The end of a moving saw frame has two upright posts, and this cross member joins them at mid-height. It also carries equipment on its outer face: a lubrication pump at one end of the frame, a junction box at the other. One design has to serve both ends.

- Posts: 80 mm square box, 520 mm apart between faces.
- Equipment: two M6 screws, 150 mm apart on a horizontal line. Their midpoint is 30 mm off the member's middle, towards the same post line at both ends of the frame.
- The pump weighs 5 kg full and reaches 168 mm out from the face.
- The frame goes up and down all day, and its surfaces should stay flush.
- Yearly need: 80.

An 80 × 80 × 4 mm S235 box matches the posts, so every face is flush and the section needs no fitting. It is sawn to 520 mm and welded between them.

The equipment is light, but it shakes with the frame, and a 4 mm wall gives an M6 screw only four turns of thread. Two 9 mm holes therefore take blind rivet nuts. They are drilled in one wall, 215 and 365 mm from the end, which puts their midpoint 30 mm past the middle.

At the other end of the frame the same piece is rolled over about its length. The drilled wall then faces outwards again, and the offset stays on the same side. A 5 mm vent is drilled in a neighbouring wall, 40 mm from one end.

The part in build123d (millimetres):

```python
"""Cross member with two plain holes for rivet nuts. It lies along Z from one end at Z = 0, and its outer face is on -X."""

import math
from build123d import *

X = Vector(1, 0, 0)
Y = Vector(0, 1, 0)
SIDES = (-1, 1)
STANDING = (Align.CENTER, Align.CENTER, Align.MIN)
VENT = 5
RIVET_NUT = (9, 13, 5)  # M6: hole, length as set, start of the thread
SAW_DEEP = 680
SQUARE = (80, 80, 4)
RUNG_LONG = SAW_DEEP - 2 * SQUARE[0]
PUMP_X, PUMP_HOLES = 30, 150


def bar(kind, size, length, bevel=0, holes=()):
    """A sawn length of stock along Z. bevel shortens it at both ends towards +Y; holes are (place, way in, diameter, depth)."""
    with BuildPart() as piece:
        with BuildSketch():
            if kind == "box":
                wide, high, wall = size
                RectangleRounded(wide, high, 2 * wall)
                RectangleRounded(wide - 2 * wall, high - 2 * wall, wall, mode=Mode.SUBTRACT)
            elif kind == "channel":
                wide, high, wall = size
                Rectangle(wide, high, align=(Align.CENTER, Align.MIN))
                with Locations((0, wall)):
                    Rectangle(wide - 2 * wall, high, align=(Align.CENTER, Align.MIN), mode=Mode.SUBTRACT)
            elif kind == "angle":
                wide, high, wall = size
                Polygon((0, 0), (wide, 0), (wide, wall), (wall, wall), (wall, high), (0, high), align=None)
            elif kind == "rect":
                Rectangle(*size)
            else:
                Circle(size[0] / 2)
                if kind == "tube":
                    Circle(size[0] / 2 - size[1], mode=Mode.SUBTRACT)
        spare = size[1] if bevel else 0
        extrude(Pos(0, 0, -spare) * piece.pending_faces.pop(), amount=length + 2 * spare)
        if bevel:
            slope = math.tan(math.radians(bevel))
            split(bisect_by=Plane((0, 0, 0), z_dir=(0, -slope, 1)))
            split(bisect_by=Plane((0, 0, length), z_dir=(0, -slope, -1)))
        for place, way, d, depth in holes:
            with Locations(Plane(place, z_dir=way)):
                Cylinder(d / 2, depth, align=STANDING, mode=Mode.SUBTRACT)
    piece.part.stock = (kind, size, length, bevel, holes)
    return piece.part


size = SQUARE
length = RUNG_LONG
holes = [((-SQUARE[0] / 2, 0, RUNG_LONG / 2 + PUMP_X + s * PUMP_HOLES / 2), X, RIVET_NUT[0], SQUARE[2]) for s in SIDES]

result = bar("box", size, length, holes=[((0, -size[1] / 2, 40), Y, VENT, size[2]), *holes])
```
